What holds a thumb-button unit, 29 mm long and 11 mm across, on a gloved index finger of 21 to 23 mm? This part does, against the 1.6 N of each press. It attaches at a slot in the unit's wall, 4.1 mm along the finger and 2.9 mm the other way, with the wall 1.2 mm thick; a screw post stands 2.9 mm behind the wall's outer face. It is fitted from outside after the unit is closed, and must not come off when a child drags the glove on. It touches cloth and skin, gets sweaty, and is made 100,000 times a year.

One size has to fit several fingers, so the loop itself stretches: a TPE ring with a 20 mm bore, 1.2 mm thick and 6 mm wide. A 21 mm finger would not stretch a 21 mm bore at all, so there the ring would have no grip, and the unit could slide and turn. The bore is therefore 1 mm under the smallest finger: that stretches it by 1 / 20, 5%, on the smallest finger and by 3 / 20, 15%, on the largest, where the tighter fit is still to be tried for comfort. The width spreads the pull over the glove.

The ring and its fastening are one moulding, parted in the middle plane and gated on the lug, where the mark is hidden.

The lug is 4 mm wide. Its neck is 3 mm thick in the 2.9 mm slot, so it sits tight and does not rattle. Behind the wall the head widens to 4.4 mm, which catches 0.7 mm or more on each side. The head tapers toward its tip, so it can be pushed in from outside, and its square back resists being pulled out. It ends about 2.7 mm behind the outer face, just short of the screw post.

The model, in FreeCAD:

```python
"""Finger loop. An elastic ring whose barbed lug snaps through a slot in the thumb unit."""

import FreeCAD as App
import Part
from FreeCAD import Vector

THUMB_WALL = 1.2
FINGER_D = 20  # bore, 1 mm under the smallest finger, so that the ring grips it too
LOOP_T = 1.2
LOOP_W = 6
LOOP_LUG_W = 4
LOOP_NECK = 3
LOOP_HEAD = 4.4

outer = FINGER_D / 2 + LOOP_T
barb = -outer - THUMB_WALL - 0.05
lug = [(0.8 - outer, LOOP_NECK / 2), (barb, LOOP_NECK / 2), (barb, LOOP_HEAD / 2), (barb - 0.4, LOOP_HEAD / 2), (barb - 1.4, LOOP_NECK / 2 - 0.4)]
outline = lug + [(x, -y) for x, y in reversed(lug)]
points = [Vector(x, y, LOOP_W / 2) for x, y in outline]

loop = Part.makeCylinder(outer, LOOP_W, Vector(0, 0, -LOOP_W / 2))
profile = Part.Face(Part.makePolygon(points + [points[0]]))
loop = loop.fuse(profile.extrude(Vector(0, 0, -LOOP_LUG_W)))
loop = loop.cut(Part.makeCylinder(FINGER_D / 2, LOOP_W + 2, Vector(0, 0, -LOOP_W / 2 - 1)))

result = loop.removeSplitter()
Part.show(result)
```
